Design the 7-inch (177.8 mm) propeller that turns anticlockwise, seen from above, on a long-range quadcopter.

It stands on a flat motor face and goes over a 5 mm shaft that rises 14.5 mm above that face. A flanged M5 nut, 11 mm across and 6.5 mm high, clamps it and needs its full thread. The underside of the battery hangs 9.5 mm above the same face and overlaps the disc, so keep the blades low.

The motor gives 0.3 N m at 21,500 rpm. We want 23 N of thrust there, and the craft should reach 25 m/s. Blades hit grass and twigs; they should bend before they shatter. Our shop can't make a blade edge thinner than 1 mm. 2,000 a year.

At 21,500 rpm three blades reach 23 N with a thrust coefficient of 0.15; two would fall well short. The pitch is 88.9 mm, which advances 32 m/s, enough above 25.

Twisted blades at this number call for a mould, and polycarbonate is tough enough for twigs. Each 2 g blade pulls 395 N at full speed, about 17 MPa on its root. It is therefore 3.9 mm thick at the hub with a 1.2 mm fillet, thinning to about 1.2 mm at the tip. Thrust adds bending, so a spin test must confirm it. Both edges are rounded at 1 mm, our shop's limit, which costs some efficiency.

The hub is 13 mm across and 7 mm high, so the shaft stands 1 mm past the nut. The blades leave it at half height, and their tips pass 4.7 mm under the battery. The bore is 5.1 mm with draft. A 7.5 mm countersink below removes the gate's mark, so the hub sits flat, and leads the shaft in.

The model, in CadQuery:

```python
"""Propeller CCW."""

import math
import cadquery as cq

DRAFT = 0.7
PROP_D, PROP_PITCH, BLADES, HUB_D, HUB_H, HUB_BORE = 177.8, 88.9, 3, 13, 7, 5.1  # for the standard 5 mm shaft
BLADE_Z, BLADE_STEEPEST, HUB_BELLY, BLADE_ROOT_R = HUB_H / 2, 0.42, 0.2, 1.2  # the root bears 17 MPa at full speed
HUB_SINK_D = 7.5  # a countersink under the hub takes the gate's vestige away and leads the shaft in
BLADE_CAMBER, BLADE_POINTS = 0.035, 32  # camber as a share of the chord
BLADE_EDGE = 1
BLADE = [(3, 3.4, -3.4, 4), (6.5, 4.2, -4, 3.9), (11, 6.2, -5.2, 3.3), (16, 8.1, -6.5, 2.6), (23, 9, -7.2, 2.2), (31, 9, -7.5, 1.9), (40, 8.6, -7.5, 1.7), (50, 7.8, -7.1, 1.55),
         (60, 6.9, -6.6, 1.45), (69, 6, -5.8, 1.35), (77, 5.1, -5, 1.3), (83, 4.3, -4.4, 1.25), (86.5, 3.1, -4, 1.2), (PROP_D / 2 - 0.1, 0.4, -3.5, 1.15)]


def chord_height(radius, y):
    """Height of the blade's chord: the pitch's helix, eased toward the root."""
    return BLADE_Z + y * min(PROP_PITCH / (2 * math.pi * radius), BLADE_STEEPEST, BLADE_STEEPEST * (0.4 + radius / 25))


def blade_section(radius, lead, trail, thick):
    """A cambered aerofoil with a round nose, thickest at a third of its chord."""
    chord, points = lead - trail, []
    for k in range(BLADE_POINTS):
        turn = 2 * math.pi * (k / BLADE_POINTS - 0.25)  # from the middle of the underside round the nose
        along, side = (1 - math.cos(turn)) / 2, math.sin(turn)
        wall = BLADE_EDGE / 2 * math.tanh(1.3 * side * math.sqrt(chord / BLADE_EDGE))
        swell = 0.65 * (thick - BLADE_EDGE) * side * math.sqrt(1 - along)
        camber = 4 * along * (1 - along) * BLADE_CAMBER * chord * min(1, radius / HUB_D) ** 2
        points.append(cq.Vector(radius, lead - along * chord, chord_height(radius, lead - along * chord) + camber + wall + swell))
    return cq.Wire.assembleEdges([cq.Edge.makeSpline(points, periodic=True, parameters=list(range(BLADE_POINTS + 1)))])


def blade():
    return cq.Workplane(obj=cq.Solid.makeLoft([blade_section(*station) for station in BLADE]))


r = HUB_D / 2
propeller = (
    cq.Workplane("XZ")
    .lineTo(r - HUB_BELLY, 0)
    .threePointArc((r, BLADE_Z), (r - HUB_BELLY, HUB_H))
    .lineTo(0, HUB_H)
    .close()
    .revolve(360, (0, 0), (0, 1))
    .rotate((0, 0, 0), (0, 0, 1), 180 / BLADES)
)
for i in range(BLADES):
    propeller = propeller.union(blade().rotate((0, 0, 0), (0, 0, 1), i * 360 / BLADES))

propeller = (
    propeller.edges()
    .filter(lambda e: e.geomType() == "BSPLINE" and all(math.hypot(p.x, p.y) < r + 0.01 for p in (e.startPoint(), e.endPoint())))
    .fillet(BLADE_ROOT_R)
    .cut(cq.Solid.makeCone(HUB_BORE / 2, HUB_BORE / 2 + HUB_H * math.tan(math.radians(DRAFT)), HUB_H))
    .cut(cq.Solid.makeCone(HUB_SINK_D / 2, 0, HUB_SINK_D / 2))
)

result = propeller
```
